A brake magnet needs a former for its coil: 750 turns of 0.315 mm enamelled wire, 24 V and 19 W. It is wound outside the magnet and then put in.

The magnet has a ring-shaped room from 43 to 64 mm diameter, 14 mm deep. Take its floor as datum. The open end at 14 mm is the pole face, which a moving steel plate strikes each time the brake lifts, so nothing may reach it. The coil's two leads, each 1.2 mm thick, leave through a 4 mm hole in the outer wall, 4 mm above the floor. Sleeving narrows the hole to 3 mm.

The part must keep the wire off the steel all round the inside and at both ends. The coil can be energised for hours, in surroundings near 100 °C. Make 3,000 a year.

The wire wants nearly all of the room, so the walls must be thin, insulating and heat-proof. Glass-filled PBT moulds well at 1 mm.

The bobbin is 13.5 mm long, which keeps it 0.5 mm below the pole face. Its bore, 43.2 mm at the narrow end, slips over the inner pole and opens by 0.4 mm toward the other end for draft. The tube is 1.2 mm thick at the narrow end and 1.0 mm at the other, and the flanges 1 mm at the rim.

That leaves a groove 8.6 mm deep and about 11.2 mm wide, some 96 mm². The wire, about 0.35 mm over its enamel, fills 750 × 0.35² = 92 mm² if laid square, so it must be wound in neat layers.

Two slides form the groove. Its sides lean by 0.3 mm so that they draw freely. The outside is 62.8 mm: the 0.6 mm left all round takes the gate's stub and lets potting resin flow in.

The leads are twice as thick as that gap, so the bobbin cannot go in with them on. A notch in the flange would not help: the coil behind it, 24 layers or 8.4 mm deep if laid square, leaves only 0.8 mm to the outer wall. So only the coil's own wire ends, 0.35 mm thick, are led past the flange, side by side, and out through the hole as the bobbin goes in. The leads are then soldered on outside, one joint behind the other. Before the resin goes in, the bobbin is turned on the pole until the wire ends, laid round the coil, have drawn the joints back into the hole in their sleeving.

CAD program (FreeCAD, mm):

```python
"""Brake bobbin. z = 0 is the end nearest the pole face; the narrow end, at z = 13.5, lies on the floor of the magnet's room."""

import FreeCAD as App
import Part
from FreeCAD import Vector

COIL_ROOM = (43, 64)
BOBBIN_T, BOBBIN_L, BOBBIN_CONE, BOBBIN_PLAY, GATE_ROOM = 1, 13.5, 0.3, 0.2, 0.6  # the gate's room also passes the coil's wire ends; the leads are soldered on outside


def half_section(points):
    corners = [Vector(d / 2, 0, z) for d, z in points]
    return Part.Face(Part.makePolygon(corners + corners[:1]))


BOBBIN_BORE, BOBBIN_D = COIL_ROOM[0] + BOBBIN_PLAY, COIL_ROOM[1] - 2 * GATE_ROOM
WINDING = [(BOBBIN_D, BOBBIN_T), (BOBBIN_BORE + 2.4 * BOBBIN_T, BOBBIN_T + BOBBIN_CONE), (BOBBIN_BORE + 2.4 * BOBBIN_T, BOBBIN_L - BOBBIN_T - BOBBIN_CONE), (BOBBIN_D, BOBBIN_L - BOBBIN_T)]

bobbin = half_section([(BOBBIN_BORE + 0.4, 0), (BOBBIN_D, 0), *WINDING, (BOBBIN_D, BOBBIN_L), (BOBBIN_BORE, BOBBIN_L)]).revolve(Vector(0, 0, 0), Vector(0, 0, 1), 360)

result = bobbin
Part.show(result)
```
